Inside a motor's cable outlet a rubber grommet has to be squeezed against the wall, and the cable must survive a 50 N pull. One part should do both; two go in each motor, 40,000 a year.

Centre everything on the cable, 6 mm across. The grommet's flange is 19.2 x 10.6 mm and is pressed from 1.5 to 1.2 mm. Two countersunk M2 x 6 screws come from outside, 7.5 mm either side of the cable, through 2.5 mm of wall and then the grommet. Nobody can hold a nut in there. A brass ferrule, 7.6 mm outside, is crimped on the jacket behind and bears on your part when the cable is pulled. Screw bosses leave 19.8 mm of width. The air inside is damp at worst.

With no access for nuts, the part carries its own threads. After wall and grommet the M2 x 6 screws have 2.3 mm left, so a 2 mm plate uses them fully and gives five threads.

A flat plate, 19.6 x 11 mm with R2 corners, covers the whole grommet flange and drops between the bosses with 0.1 mm each side. The bosses also keep it from turning while the screws are started.

The middle hole is 6.3 mm: the cable slides through, while the ferrule still overlaps the rim by 0.65 mm all round. Under 50 N the plate bends between its screws. At the hole 4.7 mm of width remains, and 50 x 15 / 4 = 188 N mm gives about 60 MPa, well inside what mild steel stands.

So it is stamped from galvanised DX51D and tapped. The zinc is enough for damp air.

The part in CadQuery (millimetres):

```python
"""Cable clamp."""

import cadquery as cq

SMALL_OUTLET = (20, 15.5, 6)
CLAMP_L, CLAMP_W, CLAMP_T, CLAMP_PLAY, CLAMP_SCREW_X = 19.6, 11, 2, 0.3, 7.5  # play: of its hole on the cable
M2 = 2
cable = SMALL_OUTLET[2]

clamp = (
    cq.Workplane("XY")
    .box(CLAMP_L, CLAMP_W, CLAMP_T, centered=(True, True, False))
    .edges("|Z")
    .fillet(2)
    .faces(">Z")
    .workplane(origin=(0, 0, CLAMP_T))
    .hole(cable + CLAMP_PLAY)
    .faces(">Z")
    .workplane(origin=(0, 0, CLAMP_T))
    .pushPoints([(-CLAMP_SCREW_X, 0), (CLAMP_SCREW_X, 0)])
    .hole(M2)
)

result = clamp
```
